A 24 V brake magnet needs a former for its winding, which is wound outside the magnet and then potted in it.

- Groove in the steel body: 27 mm inside, 43 mm outside, 16 mm deep from the pole face. Resin must cover the coil below that face.
- Winding: 1,180 turns of 0.236 mm enamelled wire, needing about 88 mm² of section.
- Leads: two, 1.3 mm thick, leaving through a channel that is open to the pole face. It is 5 mm wide, 9 mm deep and reaches 25.5 mm from the axis. A pull on the leads must not reach the fine wire.
- The start of the wire lies at the bottom of the winding and has to get out past the turns.
- Insulation class F, 155 °C.
- One per brake, 5,000 a year.

Heat and thin walls decide the material: glass-filled PPS stands class F and fills sections of 0.8 mm. Two slides in the mould form the winding space.

The bobbin is 15.2 mm long, which leaves 0.8 mm of the groove for resin. Its tube clears the inner pole by 0.1 mm at mid-length and widens toward both ends, so the core halves pull out. Flanges reach 42.6 mm across and thin from 0.9 mm at the tube to 0.8 at the rim. Between them is 13.4 mm of length, and 6.6 mm of height up to a 42.2 mm winding: 88 mm², as asked.

The flange at the pole face carries a fork, 4.4 mm wide and reaching 24 mm from the axis. It drops into the lead channel, which sets the bobbin's angle, and it anchors both leads. A slit about 1.2 mm wide runs from the fork in to the tube, and the wire's start comes out through it without crossing the turns.

The model, in CadQuery:

```python
"""Bobbin. z = 0 is the outside of the fork's flange, 0.8 below the pole face, and z runs down into the groove.

The bore widens from the middle, and the flanges thin toward their rims.
"""

import cadquery as cq

COIL_IN_D = 27
COIL_OUT_D = 43
BOBBIN_L = 15.2
BOBBIN_WALL = 0.8
BOBBIN_TAPER = 0.1
BOBBIN_PLAY = 0.1
BOBBIN_BORE_R = COIL_IN_D / 2 + BOBBIN_PLAY
BOBBIN_TUBE_R = BOBBIN_BORE_R + BOBBIN_WALL + BOBBIN_TAPER
FORK_W, FORK_R, FORK_SLIT = 4.4, 24, 1.2

bore, tube, rim, w, t, long = BOBBIN_BORE_R, BOBBIN_TUBE_R, COIL_OUT_D / 2 - 2 * BOBBIN_PLAY, BOBBIN_WALL, BOBBIN_TAPER, BOBBIN_L
bobbin = (
    cq.Workplane("XZ")
    .polyline([(bore + t, 0), (rim, 0), (rim, w), (tube, w + t), (tube, long - w - t), (rim, long - w), (rim, long), (bore + t, long), (bore, long / 2)])
    .close()
    .revolve(360, (0, 0, 0), (0, 1, 0))
)
# A fork on the flange that goes in last clocks the bobbin and anchors both leads; the wire's start comes out through its slit
fork = (
    cq.Workplane("XY")
    .polyline([(rim - 1, -FORK_W / 2), (FORK_R, 0.2 - FORK_W / 2), (FORK_R, FORK_W / 2 - 0.2), (rim - 1, FORK_W / 2)])
    .close()
    .extrude(w)
)
slit = (
    cq.Workplane("XY")
    .polyline([(tube, 0.1 - FORK_SLIT / 2), (FORK_R, -FORK_SLIT / 2), (FORK_R, FORK_SLIT / 2), (tube, FORK_SLIT / 2 - 0.1)])
    .close()
    .extrude(w + t)
)

result = bobbin.union(fork).cut(slit)
```
